- One of three uprights that join the plates of a test-tube rack and set their heights.
- Datum: top face of the rack's base, on the post's axis.
- An M4 screw comes up through the base and reaches 8.3 mm.
- Plates with 10.4 mm holes slide on from above. Snap-on clips, 1.6 thick with a 7.46 bore, hold them.
- A 3 mm shelf has its underside at 56.6, clipped below and above.
- For short tubes, another plate rests on clips with its underside at 18.6. Otherwise those clips are parked near the top.
- Tall tubes end at 107; the chamber's lid is at 119.
- Fingers pull a clip off sideways with 5 N.
- Water, methanol, acetonitrile, ethanol.
- 1,500 a year.

Solvent contact and light loads point to PP, turned from 10 mm rod so that the plates slide on freely.

Each groove is 7.5 mm in diameter and 2 mm wide, which gives a 1.6 mm clip 0.4 mm of play. Groove floors at 17 and 55 mm put the clip tops at 18.6 and 56.6 mm. One at 59.6 mm holds the clip over the shelf, and one at 112 mm parks the spares. Three more, at 36, 74 and 93 mm, complete an even 19 mm pitch.

The worst bending comes from pulling a parked clip: 5 N × 96 mm on the 7.5 mm neck of the lowest groove gives 480 / 41 = 12 MPa, which PP takes briefly.

The post is 116 mm long, so it stands above the tubes and 3 mm under the lid. The M4 thread is 10 mm deep in a 13 mm drilling, and the top edge is chamfered 0.8 mm.

The model, in FreeCAD:

```python
"""Post."""

import FreeCAD as App
import Part
from FreeCAD import Vector

FLOOR_T = 10
END_BREAK = 0.8
BASE_T = 4
SHELF_T = 3
POST_D = 10
POST_H = 116
GROOVE_D, GROOVE_W, GROOVE_FIRST, GROOVE_PITCH, GROOVE_COUNT = 7.5, 2, 17, 19, 6
SCREW_D = 4
SCREW_PITCH = 0.7
POST_TAP, POST_DRILL = 10, 13
SHELF_GROOVE = 2  # the shelf lies at the third groove
CLIP_T = 1.6
GROOVES = [GROOVE_FIRST + i * GROOVE_PITCH for i in range(GROOVE_COUNT)]
BASE_TOP = FLOOR_T + BASE_T
SHELF_Z = BASE_TOP + GROOVES[SHELF_GROOVE] + CLIP_T
LOCK_GROOVE = SHELF_Z + SHELF_T - BASE_TOP  # clips over the shelf let its finger holes carry the rack

post = Part.makeCylinder(POST_D / 2, POST_H)
top_edge = max(post.Edges, key=lambda e: e.CenterOfMass.z)
post = post.makeChamfer(END_BREAK, [top_edge])

core = SCREW_D - SCREW_PITCH
post = post.cut(Part.makeCylinder(core / 2, POST_DRILL))
post = post.cut(Part.makeCone(core / 2, 0, 0.3 * core, Vector(0, 0, POST_DRILL)))
post = post.cut(Part.makeCylinder(SCREW_D / 2, POST_TAP))

for z in (*GROOVES, LOCK_GROOVE):
    ring = Part.makeCylinder(POST_D, GROOVE_W, Vector(0, 0, z))
    ring = ring.cut(Part.makeCylinder(GROOVE_D / 2, GROOVE_W, Vector(0, 0, z)))
    post = post.cut(ring)

result = post.removeSplitter()
Part.show(result)
```
